Shielding gas has to reach the arc of a 350 A robot torch as a closed sleeve round the wire. This piece guides it over the last stretch. Distances run forward from its seat on the insulator.

- Insulator: collar 17 mm across, male thread M15 × 1, 6 mm long
- Gas leaves cross holes at 7.5 and 10.5 mm
- Inside stand the tip holder, 10 mm across, up to 23 mm, and the contact tip, 8 mm across up to 47 mm and tapering to 5 mm at its end at 55 mm
- Must touch neither of them
- Radiant heat and spatter; unscrewed often for cleaning
- 1,500 a year for new robots

Heat from the arc must run back quickly from the front edge, so the nozzle is copper, turned from bar. Nickel plating makes it harder for spatter to stick.

The bore is 14 mm from the thread to the front edge, with no step where spatter could lodge. That leaves a 2 mm ring round the holder and 3 mm round the contact tip, an area of π/4 × (14² − 8²) = 104 mm² for the gas. It is also the core size of M15 × 1, so the thread is simply tapped into the back, 9 mm deep.

Outside, the nozzle continues the insulator's 17 mm collar. The last 7 mm taper to 15.6 mm, which helps in corners and leaves a 0.8 mm rim. At 56 mm long it ends 1 mm ahead of the contact tip.

The model, in CadQuery:

```python
"""Nozzle. z runs forward, and the seat on the insulator lies at z = 11."""

import cadquery as cq

NOZZLE_D, NOZZLE_THREAD = 17, 15
NOZZLE = [
    (NOZZLE_D - 0.6, 11),
    (NOZZLE_D, 11.3),
    (NOZZLE_D, 60),
    (15.6, 67),
    (NOZZLE_THREAD - 1, 67),
    (NOZZLE_THREAD - 1, 11),
]  # (diameter, z) points

nozzle = (
    cq.Workplane("XZ")
    .polyline([(d / 2, z) for d, z in NOZZLE])
    .close()
    .revolve(360, (0, 0), (0, 1))
)
thread = cq.Workplane("XY", origin=(0, 0, 11)).circle(NOZZLE_THREAD / 2).extrude(9)

result = nozzle.cut(thread)
```
